In a toy-sized gearbox, one loose gear must pass the turn from a second gear to the output gear, slowing it twice. Heights count from this gear's underside.

- It turns on a fixed 2 mm steel pin at about 500 rpm. A gear hub lies 0.15 mm below it, and the lid's floor is at 5.1 mm.
- Driver: 12 teeth, module 0.5, 20 degrees, shifted +0.25, on a parallel axis 11 mm away. Its teeth are within reach up to 2.15 mm.
- Driven: 32 teeth, same module, shifted -0.25, on that same parallel axis, from 2.3 to 4.7 mm.
- Each of the two meshes reduces 32 : 12.
- The output gear stalls at 76 N mm.
- Greased for life, no metal bushes.
- Yearly need: 100,000, two to a car.

Both meshes share an 11 mm centre distance, and 32 + 12 teeth of module 0.5 fit it exactly. So one acetal moulding carries a 32-tooth wheel, 2 mm thick, and a 12-tooth pinion above it.

The wheel stops 0.3 mm below the output gear, which overlaps it. The pinion runs on to 4.95 mm and covers the output gear's full face, with 0.15 mm of end play under the lid.

The pinion is the loaded end: 76 N mm / 8 mm = 9.5 N at stall. With a form factor of 0.3, the root stress is 9.5 / (2.4 x 0.5 x 0.3) = 26 MPa, which acetal bears. Its +0.25 shift thickens the roots, and the wheel's -0.25 shift keeps the centre distance.

The bore is 2.1 mm on the 2 mm pin. More play would cost tooth overlap. A 0.3 mm cone leads the pin in.

The part in FreeCAD (millimetres):

```python
"""Third gear."""

import math
import FreeCAD as App
import Part
from FreeCAD import Vector

BOX_T = 18.8
BOX_WALL = 1.3
BOX_FACE = BOX_T / 2
BOX_FLOOR = BOX_FACE - BOX_WALL
GEAR_RUN = 0.1  # of the greased gear bores and journals: with all of it taken up, the contact ratio stays above 1.15
END_PLAY = 0.15  # between the pinion's top and the lid's floor
MODULE, PRESSURE_ANGLE, BACKLASH = 0.5, 20, 0.1
THIRD_TEETH = 32
THIRD_PINION = 12
SHIFT = 0.25  # profile shift: plus on pinions, minus on wheels
PIN_D = 2
THIRD_Z = 3
GEAR_FACE = 2


def polar(radius, degrees):
    return Vector(radius * math.cos(math.radians(degrees)), radius * math.sin(math.radians(degrees)), 0)


def teeth_outline(teeth, pinion, addendum=1.0):
    """Involute teeth. A wheel has a tooth on its x axis, a pinion a gap."""
    shift, angle = SHIFT if pinion else -SHIFT, math.radians(PRESSURE_ANGLE)
    pitch_r = MODULE * teeth / 2
    base_r, tip_r, root_r = pitch_r * math.cos(angle), pitch_r + MODULE * (addendum + shift), pitch_r - MODULE * (1.25 - shift)
    thickness = MODULE * (math.pi / 2 + 2 * shift * math.tan(angle)) - BACKLASH / 2

    def flank(radius, middle, side):
        here = math.acos(min(base_r / radius, 1))
        half = thickness / (2 * pitch_r) + math.tan(angle) - angle - math.tan(here) + here
        return polar(radius, middle + side * math.degrees(half))

    step, start_r = 360 / teeth, max(base_r, root_r)
    radii = start_r, (start_r + tip_r) / 2, tip_r
    edges = []
    for k in range(teeth):
        middle = (k + pinion / 2) * step
        rising = [flank(r, middle, -1) for r in radii]
        falling = [flank(r, middle, 1) for r in reversed(radii)]
        if root_r < base_r:
            edges.append(Part.LineSegment(flank(root_r, middle, -1), rising[0]).toShape())
        edges.append(Part.Arc(*rising).toShape())
        edges.append(Part.LineSegment(rising[-1], falling[0]).toShape())
        edges.append(Part.Arc(*falling).toShape())
        if root_r < base_r:
            edges.append(Part.LineSegment(falling[-1], flank(root_r, middle, 1)).toShape())
        edges.append(Part.LineSegment(flank(root_r, middle, 1), flank(root_r, middle + step, -1)).toShape())
    return Part.Face(Part.Wire(edges))


def bore_gear(gear, height):
    """Running bore of a loose gear, with its lead-in."""
    bore = (PIN_D + GEAR_RUN) / 2
    gear = gear.cut(Part.makeCylinder(bore, height))
    return gear.cut(Part.makeCone(bore + 0.3, bore, 0.3))


wheel = THIRD_TEETH
pinion = THIRD_PINION
height = BOX_FLOOR - END_PLAY - THIRD_Z

gear = teeth_outline(wheel, False).extrude(Vector(0, 0, GEAR_FACE))
gear = gear.fuse(teeth_outline(pinion, True).extrude(Vector(0, 0, height))).removeSplitter()
gear = bore_gear(gear, height)

result = gear
Part.show(result)
```
